Under the table of a laser cutting machine, six funnels lead hot slag and small scrap into drawers, and this part is a funnel's sloping rear wall. Its upper edge meets a tube's vertical face 480 mm above the floor; its lower edge ends at the outlet, 360 mm in front of that face and 133 mm above the floor, just over a drawer roof whose top is at 130 mm; at its sides it closes against two sloping walls whose inner faces are 803 mm apart at the top and 370 mm at the outlet. Up to 33 kg, a sixth of the machine's 200 kg of scrap, may lie on it, fume is sucked off above it, and 1200 are needed a year.

A flat plate does this job, so I laser-cut a trapezium from 3 mm S235 and bend nothing. It is 803 mm wide at the top, 370 mm at the outlet and 498 mm along the slope.

The two given edges set the slope at 44 degrees. Steel scrap with a friction of 0.5 already slides at 27 degrees.

If 33 kg rest on the wall, 235 N press square to it. Taken as a beam of the full 803 mm, it sees 235 x 0.803/8 = 24 N m on 498 x 3²/6 = 747 mm³, about 32 MPa.

All edges are cut square. The plate meets the side walls only along the inner corner, which leaves an open groove outside for the weld. Its inner face stands 2.1 mm off the tube at the top, so that the outer corner just touches. At the outlet the outer corner hangs 2.2 mm lower than the inner one and still clears the drawer's roof.

The model, in OpenSCAD:

```openscad
// Hopper rear.

$fn = 96;

SHEET = 2; // panels and covers
RIGHT = 1040;
FRAME_X = RIGHT - SHEET;
TOP_W = 200;
BAY_X = FRAME_X - TOP_W;
CROSS_W = 100;
BAY_PITCH = 1015;
BAY_L = BAY_PITCH - CROSS_W;
SPINE_W = 60;
HOPPER_T = 3;
HOPPER_Z = [133, 480];
OUTLET_W = 370;
OUTLET_Y = [155, 555];
HOPPER_W = BAY_X - SPINE_W / 2;

// How far a hopper wall's inner face stands off the tube that its outer edge touches.
function hopper_rim(run) = HOPPER_T * sin(atan2(HOPPER_Z[1] - HOPPER_Z[0], run)) + 0.05;

// Half width, front y, rear y and z of the hopper's two ends.
HOPPER_MOUTH = [
    HOPPER_W / 2 - hopper_rim((HOPPER_W - OUTLET_W) / 2),
    hopper_rim(OUTLET_Y[0]),
    BAY_L - hopper_rim(BAY_L - OUTLET_Y[1]),
    HOPPER_Z[1]
];
HOPPER_OUTLET = [OUTLET_W / 2, OUTLET_Y[0], OUTLET_Y[1], HOPPER_Z[0]];

// The flat wall between the mouth's and the outlet's edges (k, 1 front or 2 rear),
// with the mouth's edge along X.
module hopper_wall(k) {
    mouth = HOPPER_MOUTH[0];
    outlet = HOPPER_OUTLET[0];
    slant = norm([HOPPER_MOUTH[k] - HOPPER_OUTLET[k], HOPPER_MOUTH[3] - HOPPER_OUTLET[3]]);

    linear_extrude(height = HOPPER_T, center = true)
        polygon([
            [0, 0],
            [2 * mouth, 0],
            [mouth + outlet, slant],
            [mouth - outlet, slant]
        ]);
}

hopper_wall(2);
```
